- Right-hand guide for a plastic tray, 404 mm long and 58 high, pushed in by hand up to 15 mm off line.
- Datum: the tray plate's top, the guide's inner face, and the tray's rear edge when home. Distances run forward.
- The plate ends at 532 mm. Its M5 screws come from below at 22, 147, 277 and 402 mm, 11 mm behind the inner face.
- A housing wall stands 23.5 mm behind the inner face.
- A 19.9 mm round plunger passes through at 201 mm, 27 mm up, and wedges the tray home. It pushes sideways with 283 N, acting 7 mm in front of the inner face, and must be guided here.
- A tag reader, 20 × 40 mm, sits on top with M3 screws at 393 and 421 mm. It reads within 30 mm, 11 mm above its foot, just over the tray's top.
- Charged cells nearby; 20 a year.

The guide is rubbed by trays, serves as a plain bearing and stands beside charged cells. Acetal slides well, reams cleanly and insulates.

It is sawn from strip, 22 × 55 mm and 526 mm long, which stops 6 mm short of the plate's edge. The 22 mm width fits in front of the wall with 1.5 mm to spare and gives the plunger its bearing length. The 283 N acts 18 mm ahead of the middle of the reamed 20 mm bore, so the pressure at the bore's edge is 283 / (20 × 22) × (1 + 6 × 18 / 22) = 3.8 MPa, still low for acetal. At least 17 mm of material is left above and below the bore.

At the front the inner face is routed back by 18 mm at 15°, over 67 mm, so a tray 15 mm off line is steered in and not stopped. A 4 mm nose remains.

The 55 mm height puts the reader's spot 66 mm up, just above the tray. All threads are blind: four M5 below, 14 mm deep, and two M3 on top.

CAD program (CadQuery, mm):

```python
"""Right guide. The tray plate's top is z = 0, the inner face x = -11 and the tray's rear edge y = 182; forward is -y."""

import math
import cadquery as cq

PITCH = {3: 0.5, 4: 0.7, 5: 0.8, 6: 1, 8: 1.25, 16: 2}  # ISO metric coarse
FRAME_Z1 = 843
DECK_T = 12
DECK_Z = FRAME_Z1 + DECK_T
PLATE_T = 8
WORK_Z = DECK_Z + PLATE_T
FIELD_Y = -20
TRAY = (370, 404, 58)
TRAY_REAR = FIELD_Y + TRAY[1] / 2
GUIDE_W = 22
GUIDE_H = 55
GUIDE_Y0 = -344
GUIDE_NOSE, GUIDE_TAPER = 4, 15  # the lead-in stands at this angle to the tray's way
GUIDE_RAMP = (GUIDE_W - GUIDE_NOSE) / math.tan(math.radians(GUIDE_TAPER))
GUIDE_SCREW_Y = (-220, -95, 35, 160)  # M5, from below
READER_Y, READER_HOLES = -225, 28
CONE_D = 20
CONE_AHEAD = 1
CLAMP_Y = FIELD_Y + CONE_AHEAD
CLAMP_Z = 890
SIDES = (-1, 1)


def blind_thread(d, depth):
    """Tapped hole up from the origin, drilled three pitches deeper."""
    core, deep = d - PITCH[d], depth + 3 * PITCH[d]
    tip = core / 2 / math.tan(math.radians(59))
    return (
        cq.Workplane("XZ")
        .polyline([
            (0, 0),
            (d / 2, 0),
            (d / 2, depth),
            (core / 2, depth),
            (core / 2, deep),
            (0, deep + tip),
        ])
        .close()
        .revolve(360, (0, 0, 0), (0, 1, 0))
    )


def guide(side):
    """A rail along y about x = 0, with its lead-in at the front."""
    back = side * GUIDE_W / 2
    body = (
        cq.Workplane("XY")
        .polyline([
            (back, GUIDE_Y0),
            (side * (GUIDE_W / 2 - GUIDE_NOSE), GUIDE_Y0),
            (-back, GUIDE_Y0 + GUIDE_RAMP),
            (-back, TRAY_REAR),
            (back, TRAY_REAR),
        ])
        .close()
        .extrude(GUIDE_H)
    )
    screw = blind_thread(5, 14)
    for y in GUIDE_SCREW_Y:
        body = body.cut(screw.translate((0, y, 0)))
    return body


rail = guide(1)

clamp_hole = (
    cq.Workplane("YZ")
    .center(CLAMP_Y, CLAMP_Z - WORK_Z)
    .circle(CONE_D / 2)
    .extrude(GUIDE_W / 2, both=True)
)
rail = rail.cut(clamp_hole)

reader_screw = blind_thread(3, 9).rotate((0, 0, 0), (1, 0, 0), 180)
for s in SIDES:
    rail = rail.cut(reader_screw.translate((0, READER_Y + s * READER_HOLES / 2, GUIDE_H)))

result = rail
```
